- Rollers enter a crossed roller bearing through a radial hole in its outer ring. This part closes the hole and carries the raceway across it.
- Measured from the bearing's axis: the hole is 6 mm H7, breaks into the ring's bore at radius 29.6, and ends at the rim at radius 40 in a 90° countersink, 8.2 mm wide.
- Nothing may stand above the rim, which sits in a housing.
- Rollers of 3.5 × 3.4 mm, crossed at 90°, pass on a 59 mm circle in a channel 3.498 mm wide. Each presses with up to 430 N at 45° to the radius.
- A 3 mm dowel, parallel to the axis, crosses the hole at radius 36.
- It must come out again for service. One per bearing, 3,000 a year.

Any step where the raceway crosses the hole would be struck by every roller. The plug is therefore 100Cr6 like a bearing ring, turned, hardened at the nose, and ground in place in its own ring. The groove's mouth is 4.75 mm wide, inside the 5.99 mm shank, so the plug spans the full flanks.

A 7.2 mm head with a 90° seat stops it at the right depth and 0.3 mm under the rim. The dowel takes the outward push: 430 × 0.707 = 304 N over two sections of 7.07 mm² is 22 MPa.

The groove must line up with the ring's, so a 0.8 mm driver slot runs along the raceway's direction to clock it. An M2.5 thread in the head holds the plug during fitting and pulls it later; it opens into the dowel's hole. A lead-in on one side of that hole guides the dowel.

The model, in FreeCAD:

```python
"""Loading plug. Lies along +X with the bearing's axis as Z. It is pinned in the ring while the raceway is ground, so the notch in its nose carries that on without a step."""

import math
import FreeCAD as App
import Part
from FreeCAD import Vector

FINE_BREAK = 0.1
SLIP = 0.01  # clearance on the diameter of each pilot
PITCH = {2.5: 0.45, 3: 0.5, 4: 0.7}  # ISO metric coarse
DRILL_POINT = 140
OUTER_D = 80
RACE_PCD = 59
LAND_GAP = 0.2  # between the rings beside the raceway, so that the flanks reach past the rollers' faces
OUTER_LAND_D = RACE_PCD + LAND_GAP
ROLLER_D = 3.5
RACE_PRELOAD = 0.002  # the channel is ground so much narrower than the rollers: no play
VEE = (ROLLER_D - RACE_PRELOAD) / math.sqrt(2)  # from the rollers' circle to the apex of either groove
RELIEF_W, RELIEF_DEPTH = 0.5, 0.1  # grinding relief and grease way, past the apex
PLUG_D = 6  # H7
PLUG_SUNK = 0.3  # under the rim
PLUG_HEAD_D, PLUG_SEAT_DEPTH = 7.2, 1.1  # its 90 degree head stops in the countersink, with the cross hole in line
PLUG_SLOT_W, PLUG_SLOT_DEPTH = 0.8, 0.6  # along the raceway: a driver clocks the plug by it
PLUG_THREAD, PLUG_THREAD_DEPTH, PLUG_DRILL_DEPTH = 2.5, 2.9, 3.6  # to hold and pull it by; it opens into the cross hole
PLUG_PIN_D = 3
PLUG_PIN_LEAD = 0.5
PLUG_PIN_PCD, PLUG_PIN_PRESS = 72, 0.01  # ring and plug are reamed as one; a light press, so that the pin can be drawn
PLUG_END, PLUG_SEAT = OUTER_D / 2 - PLUG_SUNK, OUTER_D / 2 - PLUG_SEAT_DEPTH
PLUG_PIN_AT = (PLUG_PIN_PCD / 2, 0)

ORIGIN = Vector(0, 0, 0)
X_AXIS, Y_AXIS, Z_AXIS = Vector(1, 0, 0), Vector(0, 1, 0), Vector(0, 0, 1)


def polygon_face(points):
    return Part.Face(Part.makePolygon([*points, points[0]]))


def section(points):
    """A half section for revolving, from (radius, z) corners."""
    return polygon_face([Vector(r, 0, z) for r, z in points])


def drilled(d, depth, mouth=0.0, thread_d=0.0, thread_depth=0.0):
    """What a drill takes out below z = 0: countersunk mouth, thread at its major diameter, and the point."""
    top = (thread_d or d) / 2
    wall = [(top + mouth, 0), (top, -mouth)] if mouth else [(top, 0)]
    thread = [(top, -thread_depth), (d / 2, -thread_depth)] if thread_d else []
    tip = (0, -depth - d / 2 / math.tan(math.radians(DRILL_POINT / 2)))
    return section([(0, 0), *wall, *thread, (d / 2, -depth), tip]).revolve(ORIGIN, Z_AXIS, 360)


def tapped(thread, thread_depth, drill_depth, mouth):
    return drilled(thread - PITCH[thread], drill_depth, mouth, thread, thread_depth)


def vee_groove(land_r, z, side):
    """Corners of a 90 degree raceway with its relief, from rear to front; side is 1 in the outer ring, -1 in the inner."""
    apex = RACE_PCD / 2 + side * VEE
    mouth, neck, floor = abs(apex - land_r), apex - side * RELIEF_W / 2, apex + side * RELIEF_DEPTH
    return [(land_r, z - mouth), (neck, z - RELIEF_W / 2), (floor, z - RELIEF_W / 2), (floor, z + RELIEF_W / 2), (neck, z + RELIEF_W / 2), (land_r, z + mouth)]


def plug_section():
    """(radius, x) from nose to head."""
    r, head, nose = (PLUG_D - SLIP) / 2, PLUG_HEAD_D / 2, OUTER_LAND_D / 2
    on_seat = [(radius, PLUG_SEAT + radius - PLUG_D / 2) for radius in (r, head)]
    return [(r - FINE_BREAK, nose), (r, nose + FINE_BREAK), *on_seat, (head, PLUG_END)]


profile = [(PLUG_END, 0), *[(x, r) for r, x in plug_section()[::-1]], (OUTER_LAND_D / 2, 0)]
plug = polygon_face([Vector(x, y, 0) for x, y in profile]).revolve(ORIGIN, X_AXIS, 360)

raceway = section(vee_groove(RACE_PCD / 2, 0, 1)).rotated(ORIGIN, Z_AXIS, -15).revolve(ORIGIN, Z_AXIS, 30)
plug = plug.cut(raceway)

# right through from below, with a lead-in for the pin
pin_hole = drilled(PLUG_PIN_D - PLUG_PIN_PRESS, PLUG_D, PLUG_PIN_LEAD)
pin_hole.Placement = App.Placement(Vector(*PLUG_PIN_AT, -PLUG_D / 2), App.Rotation(Y_AXIS, 180))
plug = plug.cut(pin_hole)

# the drill's z axis turned to +X
thread_hole = tapped(PLUG_THREAD, PLUG_THREAD_DEPTH, PLUG_DRILL_DEPTH, FINE_BREAK)
thread_hole.Placement = App.Placement(Vector(PLUG_END, 0, 0), App.Rotation(Vector(1, 1, 1), 120))
plug = plug.cut(thread_hole)

slot = Part.makeBox(2 * PLUG_SLOT_DEPTH, 2 * PLUG_HEAD_D, PLUG_SLOT_W, Vector(PLUG_END - PLUG_SLOT_DEPTH, -PLUG_HEAD_D, -PLUG_SLOT_W / 2))
plug = plug.cut(slot)

result = plug
Part.show(result)
```
